A servo motor's stator is a stack of equal sheets, 38 mm high, which is also the motor's outer wall. Positions are from the motor's axis, angles from +X.

- Outside: within a 90 mm square. Four M6 screw heads, 10 mm across, pass along the body at (±35.4, ±35.4).
- Inside: an eight-pole rotor, 55 mm across, at up to 5,000 rpm (333 Hz in the iron).
- Twelve coils, one to a tooth, each of 41 turns of 0.71 mm wire wound in place. One coil side needs 3 mm of width at radius 30, growing to 4.8 mm at radius 36.5, plus 0.25 mm of insulation.
- Four M5 tie bolts at radius 43.5, at 30, 150, 210 and 330°.
- One 6 mm locating pin at radius 44.5, 240°, which sets only the angle. Five round sheets, 80 mm across, bonded to each end of the stack, centre it in the motor's castings.
- 2.28 million a year.

At 333 Hz eddy currents matter, so the sheet is 0.5 mm electrical steel. Over two million a year pay for a progressive die that punches holes, slots, bore and outline.

The 56 mm bore leaves a gap of 0.5 mm to the rotor. Teeth are 7 mm wide, and the slots between them reach out to 36.8 mm beside the teeth and 38.1 mm in their middle, which gives the coils their room. The slot mouths are 2.3 mm, over three times the wire.

The outline fills the 90 mm square, with corners cut back to 29.5 mm and a 6 mm radius round each screw head. Behind the slots at these corners the yoke is 6.1 mm, still more than the 3.5 mm of half a tooth.

The 5.5 mm bolt holes stand behind teeth, 4.8 mm from the nearest slot corner. Behind a slot only 2.7 mm would be left.

The part in build123d (millimetres):

```python
"""Stator sheet."""

from math import cos, radians, sin
from build123d import *

def polar(r, *angles):
    return [(r * cos(radians(a)), r * sin(radians(a))) for a in angles]


HALF, RELIEF, RELIEF_R, EDGE_R = 45, 29.5, 6, 3  # a square whose corners are relieved for the mounting bolts
SHEET = 0.5
CLEAR = {2.5: 2.7, 3: 3.4, 4: 4.5, 5: 5.5}
TIE_R = 43.5
TIE_ANGLES = (30, 150, 210, 330)
PIN_R = 44.5
PIN_D = 6
TIES, PIN = polar(TIE_R, *TIE_ANGLES), polar(PIN_R, 240)  # the pin only clocks the stack
TEETH, BORE_R, TOOTH_W, SHOE, SLOT_FLOOR, SLOT_MOUTH, SLOT_R = 12, 28, 7, 29.4, 36.8, 2.3, 0.5


def level(z):
    return Plane.XY.offset(z)


def outline(inset=0.0, z=0.0):
    """The body's section, drawn in by inset all round."""
    a, b = HALF - inset, RELIEF - inset
    with BuildSketch(level(z)) as section:
        Rectangle(2 * a, 2 * b)
        Rectangle(2 * b, 2 * a)
        fillet([v for v in section.vertices() if max(abs(v.X), abs(v.Y)) < a - 1], RELIEF_R + inset)
        fillet([v for v in section.vertices() if abs(abs(v.X) + abs(v.Y) - a - b) < 0.01], max(EDGE_R - inset, 1.5))
    return section.sketch


def slots(inset=0.0):
    """The outline of one of the twelve slots between the teeth, along +X, with its mouth to the bore."""
    half = radians(180 / TEETH)
    side = [(SHOE + inset, TOOTH_W / 2 + inset), (SLOT_FLOOR - inset, TOOTH_W / 2 + inset)]
    side = [(u * cos(half) + v * sin(half), v * cos(half) - u * sin(half)) for u, v in side]
    lip = (SHOE + inset - SLOT_MOUTH / 2 * sin(half)) / cos(half)
    lower = [(BORE_R - 2, -SLOT_MOUTH / 2), (lip, -SLOT_MOUTH / 2), *side]
    return lower + [((SLOT_FLOOR - inset) / cos(half), 0)] + [(x, -y) for x, y in reversed(lower)]


def stator_window():
    with BuildSketch() as slot:
        Polygon(*slots(), align=None)
        fillet([v for v in slot.vertices() if abs(v.Y) > SLOT_MOUTH or abs(v.Y) < 0.01], SLOT_R)
    with BuildSketch() as window:
        with PolarLocations(0, TEETH, 180 / TEETH):
            add(slot.sketch)
    return window.sketch


with BuildPart() as sheet:
    with BuildSketch():
        add(outline())
        Circle(BORE_R, mode=Mode.SUBTRACT)
        add(stator_window(), mode=Mode.SUBTRACT)
        with Locations(*TIES):
            Circle(CLEAR[5] / 2, mode=Mode.SUBTRACT)
        with Locations(*PIN):
            Circle(PIN_D / 2, mode=Mode.SUBTRACT)
    extrude(amount=SHEET)

result = sheet.part
```
